- Joins a small air gripper to a robot bracket and brings in its air. Datum: the gripper's top face, heights upward.
- Below: an M8 x 1 port in aluminium, threaded 14 deep, flat floor at −16, mouth countersunk to 8.6. An O-ring, 3.5 bore and 1.5 cord, lies on the floor and wants 20% squeeze.
- Above: a bracket up to 4 mm thick with a 12.5 hole, clamped between two M12 x 1 nuts, each 3.5 thick.
- On top: a hose nipple with an M5 thread 6 long and a 7.5 washer.
- Air: up to 8 bar.
- A knock on the gripper bends the joint at the top face with 8.2 N m; the joint must not gape.
- Nothing may stand out beyond the M12 thread, or the bracket won't pass.
- 1,000 a year, in batches.

The knock decides this part. To keep the joint shut I draw the shoulder down with about 3.7 kN, which takes 6 N m on the M8 thread. By calculation the seat then opens at 8.4 N m, a thin margin that has to be tested. The shoulder is a 12 mm collar, as wide as the M12 thread. The 6.6 mm neck under it would see about 300 MPa of bending if the preload were lost, so I use tempered 42CrMo4, turned and nickel plated.

No spanner flats fit outside the thread. The drive is therefore a hexagon socket, 3.55 across flats, reached by a straight key through the M5 air port, whose 4.2 mm drilling lets the key's corners pass. A 2.5 mm airway runs on from there.

The shank stands 15.5 high. Between run-out and end chamfer that leaves 11.6 mm of full thread, for two nuts and 4 mm of bracket. The spigot is 14.8 long, so its plain end stops 1.2 above the port's floor and squeezes the O-ring by 20%.

The model, in CadQuery:

```python
"""Shank."""

import math

import cadquery as cq

EDGE_BREAK = 0.3
PORT_D = 8  # M8 x 1 for the shank
PORT_DEPTH = 16  # to the flat floor on which the shank's O-ring lies
SHANK_D = 12  # M12 x 1, for a 12.5 hole in the bracket; the thread is drawn plain
SHANK_H = 15.5
COLLAR_H = 1  # as wide as the thread; drawn down with 3.7 kN, its seat stays shut under a knock on a fingertip
RELIEF_L = 1.5  # run-out of the M12 thread
NECK_L = 2  # run-out of the spigot's thread
SPIGOT_THREAD = 12.5  # engages 1.2 diameters; a plain end runs on to the O-ring
THREAD_CHAMFER = 0.7
RING_GAP = 1.2
AIRWAY_D = 2.5
SOCKET_AF, SOCKET_DEPTH = 3.55, 14  # under the air port, for a 3.5 hexagon key, ISO 2936
SOCKET_DRILL_D, SOCKET_DRILL_L = 3.6, 15
INLET_D = 5
INLET_THREAD, INLET_DRILL_D, INLET_DRILL_L = 7, 4.2, 9
DRILL_POINT = 140
SPIGOT_L = PORT_DEPTH - RING_GAP
NECK_D = PORT_D - 2 * THREAD_CHAMFER
RELIEF_D = SHANK_D - 2 * THREAD_CHAMFER


def shank_profile():
    """The shank's outside as (radius, z), from the spigot's end to the top."""
    return [
        (NECK_D / 2 - EDGE_BREAK, -SPIGOT_L),
        (NECK_D / 2, -SPIGOT_L + EDGE_BREAK),
        (NECK_D / 2, -SPIGOT_THREAD),
        (PORT_D / 2, -SPIGOT_THREAD + THREAD_CHAMFER),
        (PORT_D / 2, -NECK_L),
        (NECK_D / 2, -NECK_L),
        (NECK_D / 2, 0),
        (SHANK_D / 2, 0),
        (SHANK_D / 2, COLLAR_H),
        (RELIEF_D / 2, COLLAR_H),
        (RELIEF_D / 2, COLLAR_H + RELIEF_L),
        (SHANK_D / 2, COLLAR_H + RELIEF_L + THREAD_CHAMFER),
        (SHANK_D / 2, SHANK_H - THREAD_CHAMFER),
        (RELIEF_D / 2, SHANK_H),
    ]


shank = (
    cq.Workplane("XZ")
    .polyline([(0, -SPIGOT_L), *shank_profile(), (0, SHANK_H)])
    .close()
    .revolve(360, (0, 0, 0), (0, 1, 0))
)

# Air port, the socket's pilot hole and the airway, each step ending in the drill's point
shank = (
    shank.copyWorkplane(cq.Workplane("XY", origin=(0, 0, SHANK_H)))
    .cboreHole(INLET_DRILL_D, INLET_D, INLET_THREAD, INLET_DRILL_L)
    .copyWorkplane(cq.Workplane("XY", origin=(0, 0, SHANK_H - INLET_DRILL_L)))
    .cskHole(SOCKET_DRILL_D, INLET_DRILL_D, DRILL_POINT, SOCKET_DRILL_L - INLET_DRILL_L)
    .copyWorkplane(cq.Workplane("XY", origin=(0, 0, SHANK_H - SOCKET_DRILL_L)))
    .cskHole(AIRWAY_D, SOCKET_DRILL_D, DRILL_POINT, SPIGOT_L + SHANK_H - SOCKET_DRILL_L)
)

# Hexagon socket: a straight key reaches it through the air port
shank = (
    shank.copyWorkplane(cq.Workplane("XY", origin=(0, 0, SHANK_H)))
    .polygon(6, SOCKET_AF / math.cos(math.pi / 6))
    .cutBlind(-SOCKET_DEPTH)
)

result = shank
```
